Operators in wet gloves turn this wheel to open and shut a valve in a pulp mill.

- It sits on a steel hub, 50 mm in diameter and 25.5 mm high, with a 3 mm chamfer at the top. Heights are from the hub's lower face.
- A sleeve with an M30 thread rises through the middle. A nut on it, 52.5 mm across, clamps the wheel down on the hub.
- A grease nipple stands out from the hub's side 5 mm up, in a 9 mm spot face, and must stay in reach.
- Normal torque is 16 Nm, with no more than 200 N at the hand. People may lean on it with 300 N.
- The valve may be no more than 230 mm wide.
- Hosed daily. Low cost matters.
- 1,500 a year.

A pressing gives a light, cheap wheel at this volume. A laser-cut blank of 2 mm DC01 steel is dished, then flanged round rim and windows, and powder coated orange against the hosing.

At 204 mm across, 16 Nm takes 157 N at the rim, and the wheel stays inside 230 mm. Thin sheet needs depth to be stiff, so the rim is a channel 18 mm wide, 18.5 mm deep outside and 12 mm at the windows, and the three 21 mm spokes are channels too. Both are open below, so that the press tool can leave. Inside radii are 3 mm.

Window flanges 15.5 mm deep at the cup and 18.5 mm at the rim would split at the corners: in the flat they would reach about 12 mm and 15 mm into the window, past the centres of corners with radii of only 4 and 10 mm. So all twelve window corners have a 25 mm radius and the window flanges are 12 mm deep, which puts the cup's edge 15.5 mm up, still on the hub's straight side. The flange's edge then stretches by about half, which DC01 bears, and 300 N at the end of one spoke puts about 150 MPa on its narrowest part, against a yield of some 200 MPa.

Fifteen dents, 1.8 mm deep, give wet gloves a grip. The spokes rise 14 mm from centre to rim.

In the middle a cup fits over the hub with 0.1 mm of play all round. Its edge ends 15.5 mm up, clear of the nipple's spot face, and leaves three arcs, each 15 mm long, for short welds.

The part in CadQuery (millimetres):

```python
"""Handwheel."""

from math import hypot
import cadquery as cq

WHEEL_R = 102
WHEEL_T = 2
WHEEL_CROWN = 5
HUB_D = 50
HUB_L = 25.5
CUP_PLAY, CUP_HOLE = 0.1, 33
RIM_Z, RIM_H, RIM_W = 23, 18.5, 18
NOTCHES, NOTCH_R, NOTCH_DEPTH, NOTCH_BLEND = 15, 5, 1.8, 6
SPOKES, SPOKE_W, CUP_BLEND, RIM_BLEND = 3, 21, 25, 25  # tighter window corners would split the flanges
DISH_FROM, DISH_TO, DISH_BEND = 38, 78, 18
WINDOW_H = 12  # depth of the window flanges
CUP_TOP = HUB_L + WHEEL_T


def dish(low, high):
    """All that lies under a face which rises from low at the hub to high at the rim."""
    section = (
        cq.Sketch()
        .polygon([(0, -RIM_H), (2 * WHEEL_R, -RIM_H), (2 * WHEEL_R, high), (DISH_TO, high), (DISH_FROM, low), (0, low), (0, -RIM_H)])
        .vertices(cq.selectors.BoxSelector((1, -WHEEL_R, -1), (WHEEL_R, WHEEL_R, 1)))
        .fillet(DISH_BEND)
        .reset()
    )
    return cq.Workplane("XZ").placeSketch(section).revolve()


def wheel_form():
    """Rim with its finger dents, spokes and cup, still solid."""
    cup_r = HUB_D / 2 + CUP_PLAY + WHEEL_T
    notches = (
        cq.Workplane("XY")
        .polarArray(WHEEL_R - NOTCH_DEPTH + NOTCH_R, 180, 360, NOTCHES)
        .circle(NOTCH_R)
        .extrude(2 * RIM_Z)
    )
    spoke = (
        cq.Workplane("XY")
        .rect(WHEEL_R - RIM_W / 2, SPOKE_W, centered=(False, True))
        .extrude(2 * RIM_Z)
    )
    form = (
        cq.Workplane("XY")
        .circle(WHEEL_R)
        .circle(WHEEL_R - RIM_W)
        .extrude(2 * RIM_Z)
        .cut(notches)
    )
    cup = cq.Workplane("XY").circle(cup_r).extrude(2 * RIM_Z)
    for i in range(SPOKES):
        cup = cup.union(spoke.rotate((0, 0, 0), (0, 0, 1), i * 360 / SPOKES))
    form = form.union(cup)

    for r, blend in ((cup_r, CUP_BLEND), (WHEEL_R - RIM_W, RIM_BLEND), (WHEEL_R, NOTCH_BLEND)):
        form = (
            form.edges("|Z")
            .filter(lambda e: abs(hypot(e.Center().x, e.Center().y) - r) < 0.01)
            .fillet(blend)
        )
    form = form.intersect(dish(CUP_TOP, RIM_Z + RIM_H))
    walls = form.faces().filter(lambda f: abs(f.normalAt().z) < 0.01)
    return walls.edges().filter(lambda e: e.BoundingBox().zmin > 1).fillet(WHEEL_CROWN)


def under_flanges():
    """All that lies under the flanges, which are deeper outside the rim than round the windows."""
    outside = (
        cq.Workplane("XY")
        .circle(3 * WHEEL_R)
        .circle(WHEEL_R - RIM_W / 2)
        .extrude(RIM_H)
        .translate((0, 0, RIM_Z))
    )
    return dish(CUP_TOP - WINDOW_H, RIM_Z + RIM_H - WINDOW_H).cut(outside)


result = (
    wheel_form()
    .faces("<Z")
    .shell(-WHEEL_T)
    .cut(under_flanges())
    .cut(cq.Workplane("XY").circle(CUP_HOLE / 2).extrude(2 * RIM_Z))
)
```
